A bare video camera needs a shell that protects it and lets it tilt in a quadcopter's nose. From the tilt axis, the camera's body starts 3 mm ahead and runs back 6.2 mm at 12.36 mm wide and 13.44 mm high, with 1.6 mm bevelled corners; its 8.6 mm lens barrel reaches 6.5 mm ahead. A separate back will clamp it from behind, drawn up by four 1.2 mm thread-forming screws with 2 mm heads, put in from the front. Soft holders on both sides have faces 14.2 mm apart, each with a 3.6 mm blind bore, 3 mm deep, on the axis. Each also has an arc slot 2.8 mm wide and 1.7 mm deep at 5.5 mm radius, its centreline running from 42 to 78 degrees above forward, which must stop the tilt at level and 40 degrees. Expect nose-first landings; the nose's side plates, outside the soft holders, reach at least 5 mm ahead of the lens and meet flat ground first. The run is 300 a year.

The shape has pivots on both flanks, a pocket from behind and screw recesses in front. Powder-printed PA12 makes all of that without a tool, which suits 300 a year.

The shell is 14.4 mm wide, so the soft holders are squeezed by 0.1 mm a side. Trunnions of 4 mm stretch the 3.6 mm bores and give the friction that holds the tilt. Pegs of 2.4 mm touch the slot ends at 0 and 40 degrees.

The pocket has 0.2 mm play a side and is 5.2 mm deep, so the camera's body stands 1 mm proud for the back to press on. Side walls are 0.8 mm. Ahead of the body there are 3 mm of nylon, and a collar ends level with the lens. The collar cannot keep flat ground off the glass; the nose's side plates do that.

Four 1.6 mm screw holes sit in the corners, where the camera's bevels give room. Only 0.4 mm of wall is left between hole and pocket there. Outside each screw recess the wall is 0.6 mm, and the bevel on the flank's edge thins its rim to 0.2 mm, the thinnest spot, which may print ragged. Both are to be checked on the first prints.

The model, in OpenSCAD:

```openscad
// Camera housing. About the tilt axis, looking along -x.

$fn = 96;
eps = 0.01;

CASE_W = 14.4;
CASE_H = 19;
CASE_FACE = -6;
CASE_SPLIT = 2.2;
CASE_BROW = [3, 2];  // bevel above and below the lens: along, up
CASE_ROUND = [2, 3];  // radii at the front and the back of that bevel
CASE_EDGE = 0.8;
CASE_RIB_W = 6.4;
CASE_RIB = 0.3;
COLLAR_D = 12.6;
COLLAR_H = 0.5;
CASE_SCREW = [5.4, 8];
CASE_RECESS_W = 2.4;
CASE_SCREW_D = 1.2;
CASE_SCREW_SEAT = -3.4;
CAMERA_W = 12.36;  // DJI O4 camera module, 16.5 long with its lens
CAMERA_H = 13.44;
CAMERA_FRONT = -3;
CAMERA_CORNER = 1.6;
LENS_D = 8.6;
PLAY = 0.2;  // a side, in printed and moulded pieces
TRUNNION_D = 4;
TRUNNION_L = 2.8;
TRUNNION_EDGE = 0.3;
PEG_D = 2.4;
PEG_L = 1.4;
PEG_R = 5.5;
PEG_ANGLE = 140;
SIDES = [-1, 1];

h = CASE_H / 2;
brow = CASE_FACE + CASE_BROW[0];

// A whole outline from its upper half.
function symmetric(half) = concat(
    half,
    [for (i = [len(half) - 1 : -1 : 0]) [half[i][0], -half[i][1]]]
);

// The children in all four quarters.
module four() {
    for (sx = SIDES, sy = SIDES)
        scale([sx, sy]) children();
}

// Side view in (x, z), drawn in from all edges but the split.
module case_outline(inset = 0) {
    slope = atan2(CASE_BROW[1], CASE_BROW[0]);
    front = [CASE_FACE + CASE_ROUND[0],
             h - CASE_BROW[1] - CASE_ROUND[0] * tan((90 - slope) / 2)];
    top = [brow + CASE_ROUND[1] * tan(slope / 2), h - CASE_ROUND[1]];
    hull() {
        for (side = SIDES) {
            translate([front[0], side * front[1]]) circle(CASE_ROUND[0] - inset);
            translate([top[0], side * top[1]]) circle(CASE_ROUND[1] - inset);
        }
        translate([CASE_SPLIT - 1, inset - h]) square([1, 2 * (h - inset)]);
    }
}

module camera_section(play = 0) {
    y = CAMERA_W / 2 + play;
    z = CAMERA_H / 2 + play;
    polygon(symmetric([
        [-y, z - CAMERA_CORNER], [CAMERA_CORNER - y, z],
        [y - CAMERA_CORNER, z], [y, z - CAMERA_CORNER]
    ]));
}

module shell() {
    rotate([90, 0, 0]) {
        hull() {
            linear_extrude(CASE_W - CASE_EDGE, center = true) case_outline();
            linear_extrude(CASE_W, center = true) case_outline(CASE_EDGE / 2);
        }
        linear_extrude(CASE_RIB_W, center = true)
            polygon(symmetric([
                [brow, h - 1], [brow + 0.6, h + CASE_RIB], [CASE_SPLIT, h + CASE_RIB]
            ]));
    }
}

module collar() {
    r = COLLAR_D / 2;
    translate([CASE_FACE, 0, 0])
        rotate([0, -90, 0])
            rotate_extrude()
                polygon([[0, -1], [r, -1], [r, 0], [r - 1, COLLAR_H], [0, COLLAR_H]]);
}

// trunnion and stop peg
module pivot(side) {
    translate([0, side * (CASE_W / 2 - eps), 0]) {
        rotate([-90 * side, 0, 0])
            hull() {
                cylinder(d = TRUNNION_D, h = TRUNNION_L - TRUNNION_EDGE + eps);
                cylinder(d = TRUNNION_D - 2 * TRUNNION_EDGE, h = TRUNNION_L + eps);
            }
        translate([PEG_R * cos(PEG_ANGLE), 0, PEG_R * sin(PEG_ANGLE)])
            rotate([-90 * side, 0, 0])
                cylinder(d = PEG_D, h = PEG_L + eps);
    }
}

difference() {
    union() {
        shell();
        collar();
        for (side = SIDES) pivot(side);
    }

    // camera
    translate([CAMERA_FRONT, 0, 0])
        rotate([90, 0, 90])
            linear_extrude(CASE_SPLIT - CAMERA_FRONT + eps) camera_section(PLAY);

    // screw head recesses, open above and below
    translate([CASE_SCREW_SEAT + CASE_FACE, 0, 0])
        rotate([90, 0, 90])
            linear_extrude(-CASE_FACE)
                four()
                    hull()
                        for (up = [0, 2])
                            translate(CASE_SCREW + [0, up]) circle(d = CASE_RECESS_W);

    // lens and screws
    rotate([90, 0, 90])
        linear_extrude(20, center = true) {
            circle(LENS_D / 2 + PLAY);
            four() translate(CASE_SCREW) circle(CASE_SCREW_D / 2 + PLAY);
        }
}
```
